- Turns the rotation of a bed actuator's screw into the rod's stroke. Datum: the nut's rear face.
- Screw: Tr14 × 3, greased steel, 122 rpm. Push 4,000 N, pull 2,000 N, torque 4.8 N m.
- Tube round it: bore 29 mm, with four tracks 6 mm wide to radius 16 mm, at 45° to the vertical. On top the bore opens into a channel 10.4 mm wide, which holds the end switches.
- Rod: 25 mm across, its end 16 mm ahead; inside thread M22 × 1.5, 26 mm deep. A 2 mm pin, 20 mm from the rod's end, reaches in to radius 8.4 mm.
- End-switch levers hang to 12.7 mm above the axis and open at 2 mm of lift. They stand 5 mm ahead of the datum when retracted, 13 mm when extended.
- If a switch fails, a 20 mm steel face stops the nut's rear (6 kN), or a 19 mm one its front, 40 mm ahead (10 kN).
- 30,000 a year.

Acetal runs quietly on greased steel, and a moulding gives keys, cam and flutes at once. Both threads are then cut in one chucking, so they run true to each other.

The screw thread is full over 28 mm, about nine turns: 4,000 / (9 × 59 mm²) = 7.5 MPa. Four keys, 5.6 mm wide and out to radius 15.7 mm, hold the torque in the tracks. Each takes 4,800 / (4 × 15.1) = 79 N on about 18 mm², or 4.4 MPa.

The body is 28.6 mm across and 16 mm long, with bevelled ends. On top, a 4 mm wide cam rises to 15.9 mm and lifts a lever by up to 3.2 mm. A 24 mm spigot screws into the rod. Ten flutes keep its wall from sinking, and two are widened for the pin, which locks the thread.

Behind, only the rim between recess and core slot meets the stop: 6,000 N / 90 mm² = 67 MPa. The front sees more, so a fault may mark the nut.

The model, in CadQuery:

```python
"""Drive nut. z = 0 is its rear face, +Z points toward the rod and -X is up.

Names in _X count along the screw from the gear housing's rear face; they only set where the screw's thread starts in the nut.
"""

import math
import cadquery as cq

DRAFT = 0.6
THRUST_BEARING, THRUST_X = (15, 35, 15.9), 6  # bore, outside and width of the screw's bearing, behind the nut; they help to place the screw
HUB_X = THRUST_X + THRUST_BEARING[2]
HUB_FRONT = 29.1
SCREW_PITCH = 3
FLANK = 15
THREAD_FLAT = 1.05
SCREW_X = HUB_X + HUB_FRONT
NUT_X, NUT_L, NUT_BODY_L, NUT_D, NUT_BEVEL = 55, 40, 16, 28.6, 4
NUT_MINOR, NUT_MAJOR, NUT_RECESS_D, NUT_RECESS_L = 11, 14.5, 15, 10
NUT_CORE_L, NUT_WEB, NUT_FLUTES, NUT_FLUTE_W, NUT_FLUTE_R = 11.5, 2.8, 10, 1.9, 8.5
CAM_W, CAM_R = 4, 15.9  # presses the end switches
LUG_W, LUG_R, LUG_ANGLE = 5.6, 15.7, 45
ROD_THREAD = 22
ROD_THREAD_RELIEF = 3
ROD_D = 25
LOCK_PIN, LOCK_PIN_AT = (2, 4), 20  # diameter and length, and distance from the rod's end; it reaches into a flute of the nut and locks the rod's thread


def tan(degrees):
    return math.tan(math.radians(degrees))


def half_section(points):
    """(radius, z) points, to be revolved about Z."""
    return cq.Workplane("XZ").polyline(points).close()


def turned(points):
    """A half section revolved about Z."""
    return half_section(points).revolve(360, (0, 0, 0), (0, 1, 0))


def post(z, d, length, draft=DRAFT):
    """A core pin along +Z: d at its root, narrowing along its way."""
    return cq.Solid.makeCone(d / 2, d / 2 - length * tan(draft), length, cq.Vector(0, 0, z), cq.Vector(0, 0, 1))


def thread_grooves(root, beyond, flat, flank, lead, start, turns):
    """The turns of a right-handed groove: its floor, flat wide, lies at radius root and passes +X at z = start."""
    mouth = flat / 2 + abs(beyond - root) * tan(flank)
    profile = half_section([(root, flat / 2), (beyond, mouth), (beyond, -mouth), (root, -flat / 2)])
    turn = profile.sweep(cq.Wire.makeHelix(lead, lead, root), isFrenet=True).val()
    return cq.Workplane("XY").newObject([turn.moved(cq.Location(cq.Vector(0, 0, start + k * lead))) for k in range(turns)])


GROOVE_START = -SCREW_PITCH


def lugs(length, tip=LUG_R):
    """Four keys for the tube's tracks, from z = 0."""
    section = (
        cq.Sketch()
        .parray(tip - 2, LUG_ANGLE, 360, 4)
        .rect(4, LUG_W)
        .reset()
        .circle(tip, mode="i")
    )
    return cq.Workplane("XY").placeSketch(section).extrude(length, taper=DRAFT)


def nut_moulding():
    r, spigot = NUT_D / 2, ROD_THREAD / 2
    nut = turned([(0, 0), (ROD_D / 2, 0), (r, NUT_BEVEL), (r - 0.09, NUT_BODY_L - NUT_BEVEL), (ROD_D / 2, NUT_BODY_L), (spigot + 0.45, NUT_BODY_L), (spigot + 0.2, NUT_L), (0, NUT_L)])
    nut = nut.union(lugs(NUT_BODY_L - NUT_BEVEL - 0.5).translate((0, 0, NUT_BEVEL)))
    nut = nut.union(lugs(NUT_BEVEL - 0.5).rotate((0, 0, 0), (1, 0, 0), 180).translate((0, 0, NUT_BEVEL)))
    cam = (
        cq.Workplane("XZ")
        .polyline([(-ROD_D / 2 + 1, 0), (-ROD_D / 2, 0), (-CAM_R, NUT_BEVEL), (0.08 - CAM_R, NUT_BODY_L - NUT_BEVEL), (-ROD_D / 2, NUT_BODY_L), (-ROD_D / 2 + 1, NUT_BODY_L)])
        .close()
        .extrude(CAM_W / 2, both=True)
    )
    nut = nut.union(cam)
    nut = nut.cut(turned([(9.3, 0), (11.3, 0), (11.1, NUT_CORE_L), (9.5, NUT_CORE_L)]))
    flutes = (  # flutes keep the spigot's wall from sinking
        cq.Workplane("XY", origin=(0, 0, NUT_L))
        .polarArray(NUT_FLUTE_R + 3.3 / 2, 0, 360, NUT_FLUTES)
        .rect(3.3, NUT_FLUTE_W)
        .extrude(NUT_CORE_L + NUT_WEB - NUT_L, taper=DRAFT)
    )
    nut = nut.cut(flutes)
    pin_flutes = (  # two of them are widened for the lock pin
        cq.Workplane("XY", origin=(0, 0, NUT_L))
        .polarArray(ROD_D / 2 - LOCK_PIN[1] / 2 - 0.4, 0, 360, 2)
        .rect(LOCK_PIN[1], LOCK_PIN[0] + 0.6)
        .extrude(NUT_BODY_L + LOCK_PIN_AT - LOCK_PIN[0] - NUT_L, taper=DRAFT)
    )
    nut = nut.cut(pin_flutes)
    nut = nut.cut(cq.Workplane(obj=post(0, NUT_RECESS_D + 0.2, NUT_RECESS_L)))
    nut = nut.cut(cq.Workplane(obj=post(NUT_RECESS_L, NUT_RECESS_D - 0.1, 2.2, 45)))  # lead-in for the screw
    return nut.cut(cq.Workplane(obj=post(NUT_RECESS_L, NUT_MINOR - 0.1, NUT_L - NUT_RECESS_L)))


NUT_SPIGOT = [(ROD_THREAD / 2 - 1, NUT_L), (ROD_THREAD / 2, NUT_L - 1), (ROD_THREAD / 2, NUT_BODY_L + ROD_THREAD_RELIEF), (ROD_THREAD / 2 - 1, NUT_BODY_L + ROD_THREAD_RELIEF), (ROD_THREAD / 2 - 1, NUT_BODY_L)]
NUT_GROOVE_START = (SCREW_X + GROOVE_START + SCREW_PITCH / 2 - NUT_X) % SCREW_PITCH + SCREW_PITCH


def make_drive_nut():
    turns = int((NUT_L - NUT_GROOVE_START) / SCREW_PITCH) + 2
    nut = nut_moulding()
    nut = nut.cut(turned(NUT_SPIGOT + [(ROD_THREAD / 2 + 1, NUT_BODY_L), (ROD_THREAD / 2 + 1, NUT_L)]))
    nut = nut.cut(cq.Workplane("XY").circle(NUT_MINOR / 2).extrude(NUT_L))
    return nut.cut(thread_grooves(NUT_MAJOR / 2, NUT_MINOR / 2 - 0.3, THREAD_FLAT, FLANK, SCREW_PITCH, NUT_GROOVE_START, turns))


result = make_drive_nut()
```
